On a laboratory dispensing stand, this level member carries the nozzle out from the upright.
- Clamp on the upright: 20 mm wide, with a vee and a screw that hold any round rod from 8 to 12 mm. The arm slides and turns in it.
- As set up, the nozzle's axis is 127 mm from the clamp's mid-plane. The arm must draw out 20 mm further with the clamp still gripping over its full width.
- Nozzle holder: its rear face is 45 mm short of the nozzle's axis. It has a socket 7 mm across and 9.5 mm deep, crossed by a level 2 mm pin 5 mm in from that face.
- Holder and nozzle weigh 0.08 kg, and the tube may pull down with 3 N.
- Keep the overhang light, because the stand must not tip.
- Ethanol wiping; 3,000 a year.

Plain round bar suits a clamp in which the arm both slides and turns. I use 303 stainless, which stands ethanol bare and needs turning only at its ends.

The length follows from the reach. The shoulder is 127 − 45 = 82 mm in front of the clamp's mid-plane. Behind it the bar runs 31 mm: 10 mm for half the clamp, 20 mm to draw out and 1 mm for the chamfer at the rear end. With only 30 mm, the chamfer would lie inside the clamp when the arm is fully out, and the clamp would grip over only 19 of its 20 mm.

I choose 10 mm bar. Fully out, 3.8 N acts 137 mm from the clamp's face, and 3.8 × 137 / 98 = 5.3 MPa. That is very little, and 12 mm bar would weigh 44% more.

The front end is a spigot 6.9 mm across and 9 mm long, which enters the socket with 0.1 mm of clearance and stops short of its floor, so the shoulder seats. At its root the stress is also about 5 MPa. The cross hole is reamed to 1.98 mm, so the pin is a press fit and stays in.

The part in CadQuery (millimetres):

```python
"""Arm, drawn standing on end; in use it lies level, and so does its cross hole.

z = 0 is the clamp's mid-plane as set up, and z runs forward to the nozzle holder.
"""

import cadquery as cq

PRESS = 0.02
ARM_D = 10
ARM_FRONT = 82
PIN_Y = 5
ARM_BACK, SPIGOT_D, SPIGOT_L = 31, 7, 9


def turned(*profile):
    """A round piece from its corners (diameter, z)."""
    return (
        cq.Workplane("XZ")
        .polyline([(d / 2, z) for d, z in profile])
        .close()
        .revolve(360, (0, 0, 0), (0, 1, 0))
    )


def arm_profile():
    end = ARM_FRONT + SPIGOT_L
    return [
        (ARM_D - 2, -ARM_BACK),
        (ARM_D, 1 - ARM_BACK),
        (ARM_D, ARM_FRONT),
        (SPIGOT_D - 0.1, ARM_FRONT),
        (SPIGOT_D - 0.1, end - 0.5),
        (SPIGOT_D - 1, end),
    ]


arm = turned((0, -ARM_BACK), *arm_profile(), (0, ARM_FRONT + SPIGOT_L))
pin = (
    cq.Workplane("YZ")
    .center(0, ARM_FRONT + PIN_Y)
    .circle((2 - PRESS) / 2)
    .extrude(ARM_D, both=True)
)

result = arm.cut(pin)
```
